Turning a knob on a mower's back raises or lowers the cutter. This part stands upright between them and converts the turn. Heights count from the chassis floor it stands on, radii from its own axis.

- The cutter, weighing 8 N, hangs on a lug 4 mm thick that reaches in to radius 21. The lug's underside must travel from height 14 to 55 in 310 degrees, with a firm stop at both ends.
- A leaf spring with a nose of 3 mm radius presses down with 6 N at radius 30.5. At rest its nose lies 2.2 above the floor. The user should feel a click every 10 degrees, and the setting must not creep.
- A low ring on the floor, 48.6 across, centres the foot.
- The lid has a 12.4 hole whose boss begins at 99.5. There the hole is widened to 15.4 for a depth of 2.7, for a 12 x 2 O-ring that seals the shaft. The knob grips the shaft from 113 to 124.
- A neighbouring tube passes at radius 34.7.
- 50,000 a year.

Lifting 41 mm in less than one turn takes a steep helix, 47.6 mm a turn. I wrap it as a ledge of 27 mm radius round a core of 17 mm, so the lug overlaps it by 5.8 mm at the low end and, because the side has draft, by 5.2 mm at the high end. Acetal slides well, and one moulding includes ledge, clicks and shaft. A tooth 7 mm above the ledge's high end fills the rest of the circle, and its two faces are the end stops.

So steep a ramp does not hold itself: without friction the cutter turns it back with 8 × 47.6 / 2π = 61 N mm. The foot's flange, 33.4 mm in radius, therefore has notches 0.8 mm deep every 10 degrees. Their flanks rise to about 42 degrees, so the leaf resists with roughly 6 × 0.9 × 30.5 = 165 N mm; to press with 6 N it must be formed about 3 mm lower than it sits.

The body is hollow to keep walls near 2.5 mm, and the hollow fits over the floor's ring. A 12 mm stem with one flat takes the knob, and its shoulder leaves 0.8 mm of end play under the lid. A collar 0.5 mm high on the shoulder keeps the O-ring in its recess.

The model, in CadQuery:

```python
"""Height cam. Its axis is z; the chassis floor on which it stands lies at z = 129 (CAM_Z)."""

import math
import cadquery as cq

DECK_Z = 14  # the level on which the mower's wheels stand
WALL = 3
NOSE_FLOOR_Z = 126
CUT_HEIGHTS = (20, 61)
CUT_SET = 42.5
BLADE_Z = DECK_Z + CUT_SET
LUG_Z = 111
LUG_THICK = 4
LUG_REACH = 21
DIAL_SWEEP = 310
CLICK = 10
CAM_R, CAM_CORE_R, CAM_FLANGE_R, CAM_TOP, STEM_D, STEM_SHOULDER, STEM_TOP = 27, 17, 33.4, 200, 12, 227.7, 253
NOTCH_DEPTH = 0.8
CAM_Z, RISE = NOSE_FLOOR_Z + WALL, (CUT_HEIGHTS[1] - CUT_HEIGHTS[0]) / DIAL_SWEEP
DIAL_DOWN, DIAL_UP = ((h - CUT_SET) / RISE for h in CUT_HEIGHTS)
DETENT_R = 30.5
DETENT_THICK = 0.6
DETENT_BEND = 2.4


def lean(height, draft):
    return abs(height) * math.tan(math.radians(draft))


def section(corners):
    """A sketch in the xz plane: (radius, z) for a revolve, or (x, z) for a side view."""
    return cq.Workplane("XZ").polyline(corners).close()


def turned(corners):
    return section(corners).revolve(360, (0, 0, 0), (0, 1, 0))


def spiral(sections):
    """A closed solid round z through sections, each a list of (radius, angle, z); the last joins the first."""
    at = lambda r, a, z: cq.Vector(r * math.cos(math.radians(a)), r * math.sin(math.radians(a)), z)
    faces = []
    for one, other in zip(sections, sections[1:] + [[(r, a + 360, z) for r, a, z in sections[0]]]):
        curves = []
        for (r0, a0, z0), (r1, a1, z1) in zip(one, other):
            k = 4 / 3 * math.tan(math.radians(a1 - a0) / 4)
            curves.append(cq.Edge.makeBezier([
                at(r0, a0, z0),
                at(r0, a0, z0) + at(k * r0, a0 + 90, (z1 - z0) / 3),
                at(r1, a1, z1) - at(k * r1, a1 + 90, (z1 - z0) / 3),
                at(r1, a1, z1),
            ]))
        faces += [cq.Face.makeRuledSurface(a, b) for a, b in zip(curves, curves[1:] + curves[:1])]
    return cq.Workplane(obj=cq.Solid.makeSolid(cq.Shell.makeShell(faces)))


def ramp(wall):
    """The cam's helical ledge, which lies under the lug at angle 0 and ends in a stop tooth, shrunk by wall."""
    level = BLADE_Z + LUG_Z - LUG_THICK / 2 * math.hypot(1, math.degrees(RISE) / LUG_REACH)
    margin, inset = math.degrees(math.asin((LUG_THICK / 2 + 0.1) / LUG_REACH)), wall * 2.8
    start, end = DIAL_DOWN - margin - inset, DIAL_UP + margin + inset
    stations = [(a, level + RISE * (a - inset)) for a in (start + (end - start) * k / 8 for k in range(9))]
    tooth = stations[-1][1] + 7
    stations += [(end + 0.8, tooth), (start + 356.5, tooth)]
    return spiral([
        [
            (10, a, CAM_Z - wall),
            (CAM_R - wall + lean(wall, 0.8), a, CAM_Z - wall),
            (CAM_R - wall - lean(z - wall - CAM_Z, 0.8), a, z - wall),
            (10, a, z - wall),
        ]
        for a, z in stations
    ])


r, stem, nose = CAM_CORE_R, STEM_D / 2, DETENT_BEND + DETENT_THICK + 0.05

outside = turned([
    (0, CAM_Z), (CAM_FLANGE_R, CAM_Z), (CAM_FLANGE_R, CAM_Z + WALL), (r + 1, CAM_Z + WALL),
    (r, CAM_TOP), (9.3, CAM_TOP + 5), (9, STEM_SHOULDER), (stem + 1.3, STEM_SHOULDER),
    (stem + 1.2, STEM_SHOULDER + 0.5), (stem, STEM_SHOULDER + 0.5), (stem, STEM_SHOULDER + 5),
    (stem - 0.2, STEM_TOP - 0.5), (stem - 0.7, STEM_TOP), (0, STEM_TOP),
])
flat = section([
    (stem - 1.5, STEM_TOP + 1), (stem - 1.35, STEM_TOP - 11),
    (stem + 1, STEM_TOP - 11), (stem + 1, STEM_TOP + 1),
]).extrude(stem, both=True)
inside = turned([
    (0, CAM_Z), (r - 1.5, CAM_Z), (r - 2.5, CAM_TOP - 1.5), (6.8, CAM_TOP + 3.5),
    (6.5, STEM_SHOULDER - 2.5), (3.2, STEM_SHOULDER - 2.5), (2.6, STEM_TOP - 2.5), (0, STEM_TOP - 2.5),
])
notch = (
    cq.Workplane("YZ", origin=(-4.2, 0, CAM_Z + WALL - NOTCH_DEPTH + nose))
    .circle(nose)
    .extrude(4.2 + 3.7)
    .val()
)
notches = (
    cq.Workplane("XY")
    .polarArray(DETENT_R + 1, 0, 360, 360 // CLICK)
    .eachpoint(lambda loc: notch.moved(loc), True)
)

cam = ramp(0).union(outside).cut(flat).cut(ramp(2.5)).cut(inside).cut(notches)

result = cam
```
